A 25 mm tube leg meets the underside of a drone's body here, leaning outward 20° from vertical. Datum: where the leg's axis meets the floor plate's underside.

Six M4 screws come down through the plate, 8 mm inboard and 10 mm outboard of the datum, in rows at -12, 0 and 12 mm fore and aft. They reach 7 to 9 mm into the socket. The plate ends 22 mm outboard. Along the leg, its upper end lies 20 mm below the datum, and an M5 bolt crosses it at 33 mm.

In a hard landing the ground pushes the foot, 614 mm down the leg, straight up with 1,230 N. That is 420 N across the leg. Mud and rain. 480 a year.

The bending decides this piece. Where the leg ends inside the socket, 420 N has a lever of almost 600 mm, about 250 N m.

I mill it from a 6061-T6 block. A sleeve, 31 mm outside with a 25.2 mm bore, grips the leg over 46 mm. Two flats, 28.8 mm apart, give the cross bolt's head and nut a square seat. At the sleeve's root the section modulus is about 1,500 mm³, so the stress is near 165 MPa against a yield of 276.

Above it a 34 x 36 mm block carries the screws. Its top is cut 20° off square to the leg, so it lies flat on the plate, and this face stays inside the plate's edge. The six threads are square to that slanted face and 11 mm deep; their drill points stop short of the bore. A small lead-in at the mouth eases the tube in.

CAD program (FreeCAD, mm):

```python
"""Leg socket. Along its leg; the top face slants by the splay."""

import FreeCAD as App
import Part
from FreeCAD import Vector

LEG_SEAT = 25.2
LEG_SPLAY = 20
TEE_D = 31
TEE_FLAT = 14.4
CROSS_HOLE = 5.1
SOCKET_FLOOR = 20
SOCKET_L = 66
SOCKET_BOLT = 33
SOCKET_SCREW_X, SOCKET_ROW = (-8, 10), 12
SOCKET_SCREWS = [(x, y) for x in SOCKET_SCREW_X for y in (-SOCKET_ROW, 0, SOCKET_ROW)]  # on the slanted top face, with +x outboard
PITCH = {2.5: 0.45, 3: 0.5, 4: 0.7, 5: 0.8, 6: 1, 8: 1.25}
UP = Vector(0, 0, 1)
LEFT = Vector(-1, 0, 0)


def block(xs, ys, zs, radius=0):
    """A box between those bounds, with its upright edges rounded."""
    (x0, x1), (y0, y1), (z0, z1) = sorted(xs), sorted(ys), sorted(zs)
    box = Part.makeBox(x1 - x0, y1 - y0, z1 - z0, Vector(x0, y0, z0))
    if radius:
        box = box.makeFillet(radius, [e for e in box.Edges if e.BoundBox.ZLength > 1])
    return box


def drill(shape, d, points, way, depth):
    return shape.cut([Part.makeCylinder(d / 2, depth, p, way) for p in points])


def tap(shape, size, points, way, depth):
    """Blind threads, with the tap drill three pitches deeper."""
    shape = drill(shape, size, points, way, depth)
    return drill(shape, round(size - PITCH[size], 1), points, way, depth + 3 * PITCH[size])


def pm(v):
    return (-v, v)


def tee_section(start, end):
    """A sleeve with two flats for its cross bolt."""
    sleeve = Part.makeCylinder(TEE_D / 2, end - start, Vector(0, 0, start))
    return sleeve.common(block(pm(TEE_FLAT), pm(TEE_D), (start - 1, end + 1)))


def leg_bore(shape, point, way, depth):
    """A seat for 25 mm tube, with a lead-in at its mouth."""
    r = LEG_SEAT / 2
    lead_in = Part.makeCone(r + 0.5, r, 0.5, point, way)
    seat = Part.makeCylinder(r, depth - 0.5, point + way * 0.5, way)
    return shape.cut(lead_in.fuse(seat))


top = App.Placement(Vector(0, 0, 0), App.Rotation(Vector(0, 1, 0), LEG_SPLAY))
above = block(pm(40), pm(40), (0, 40)).transformed(top.toMatrix())

socket = block(pm(17), pm(18), (-SOCKET_FLOOR - 2, 8), 4)
socket = socket.cut(above)
socket = socket.fuse(tee_section(-SOCKET_L, -SOCKET_FLOOR - 2)).removeSplitter()
socket = leg_bore(socket, Vector(0, 0, -SOCKET_L), UP, SOCKET_L - SOCKET_FLOOR)
socket = drill(socket, CROSS_HOLE, [Vector(TEE_D, 0, -SOCKET_BOLT)], LEFT, 2 * TEE_D)
screws = [top.multVec(Vector(x, y, 0)) for x, y in SOCKET_SCREWS]
socket = tap(socket, 4, screws, top.Rotation.multVec(Vector(0, 0, -1)), 11)

result = socket.removeSplitter()
Part.show(result)
```
